Where a robot's upper arm meets its shoulder, a ring of screws sits on a metal collar. A cover must hide them from dust and fingers, yet come off by hand for service. Heights start at the shoulder's face, which is 158 mm across.

- The collar is 152.6 mm across up to 2 mm, then 154 mm up to 7 mm. From there it tapers to 112 mm at 20 mm and to 110 mm at 20.5 mm. The arm's tube, also 110 mm across, begins at 22 mm.
- Twelve screw heads stand in pockets in the taper on a 132 mm circle, their tops at 10.5 mm.
- The cover is put on the tube before the collar is fixed, and must slide 200 mm along it to free the screws.
- A band clamp with a conduit holder sits on the tube from 25 to 51 mm. It is unbolted and taken off before the cover is slid back.
- It should not stand out beyond the shoulder's face.
- It turns with the arm and carries no load. Yearly need: 300.

Sliding, snapping on and sealing all ask for something elastic, so the boot is moulded in EPDM and needs no fastener.

It follows the collar with a wall of about 2 mm. The outside starts at 157 mm, runs up an 8 mm rim with 1° of draft, and tapers to a 116 mm neck at 21 mm. The inside is moulded 1 mm smaller across than the collar's taper; once stretched it lies on the taper and just clears the screw heads.

A small bead inside the rim narrows it to 151.8 mm at a height of 2 mm. With the rim stretched on the collar, it hooks under the 154 mm edge, 0.7 mm on each side. The bead's lower flank is a cone from 154.6 mm, which spreads the rubber over the edge when the boot is pushed home. Even if it is moulded 0.5 mm small, this mouth is wider than the edge.

Moulded rubber of this size varies by about ±0.5 mm. A neck bored to 110.2 mm, to slide on the tube with a hairline gap, could leave 0.35 mm all round and let dust in. So the bore is 109 mm: it always touches, is stretched by 1.4% at most, and still slides by hand.

The rim varies as much. Made to the face's 158 mm, it could come out at 158.5 mm and stand out 0.25 mm beyond the shoulder's face, and a bead of 152.8 mm could hook by only 0.35 mm. So the rim's outside, bore and bead are each 1 mm smaller across than that. The bore, at 153.2 mm, is always stretched on the collar's 154 mm, and with its 1.9 mm wall the rim ends at 157.8 mm.

The boot slides back only once the band clamp is off the tube; with the clamp in place it stops after 3 mm.

The part in FreeCAD (millimetres):

```python
"""Shoulder boot."""

from math import radians, tan

import FreeCAD as App
import Part
from FreeCAD import Vector

CAP_DRAFT = 1
UPPER_TUBE = 110
BOOT_RIM, BOOT_WALL, BOOT_PLAY = 8, 2, 0.2  # a rubber boot covers each collar and its screws
BEAD = 0.6
BEAD_HEIGHT = 2
BOOT_GRIP = 1  # moulded that much smaller across, as rubber varies by 0.5 either way: the boot is always stretched
BOOT_MOUTH = 0.6  # over the collar's edge, so that even a small boot starts over it


class SHOULDER_BRANCH:
    """The shoulder's face."""
    diameter = 158


class SHOULDER_COLLAR:
    """The collar on that face, with the boot's neck and the heights of its cone and end."""
    branch = SHOULDER_BRANCH
    tube = UPPER_TUBE
    neck = 116
    cone = 21
    height = 22


def turned(*section):
    """A body of revolution about z."""
    points = [Vector(diameter / 2, 0, z) for diameter, z in section]
    face = Part.Face(Part.makePolygon(points + points[:1]))
    return face.revolve(Vector(0, 0, 0), Vector(0, 0, 1), 360)


def under_boot(c, play=0):
    """Where collar and boot meet, from the flange's edge to the tube."""
    edge, rise = c.branch.diameter - 2 * BOOT_WALL, (c.cone - BOOT_RIM) / (c.branch.diameter - c.neck)
    rim = BOOT_RIM - BOOT_WALL / 2
    return [(edge + play, rim), (c.neck - 2 * BOOT_WALL + play, rim + rise * (edge - c.neck + 2 * BOOT_WALL)), (c.tube + play, c.cone - BOOT_WALL / 4), (c.tube + play, c.height)]


def boot_bore(c):
    edge = c.branch.diameter - 2 * BOOT_WALL
    return [(edge + BOOT_MOUTH, 0), (edge - 2 * BEAD - BOOT_GRIP, BEAD_HEIGHT), (edge + BOOT_PLAY - BOOT_GRIP, BEAD_HEIGHT), *under_boot(c, -BOOT_GRIP)]


c = SHOULDER_COLLAR

b, lean = c.branch, 2 * tan(radians(CAP_DRAFT))

rim = b.diameter - BOOT_GRIP

result = turned((rim, 0), (rim - lean * BOOT_RIM, BOOT_RIM), (c.neck, c.cone), (c.neck - lean * (c.height - c.cone), c.height), *boot_bore(c)[::-1])
Part.show(result)
```
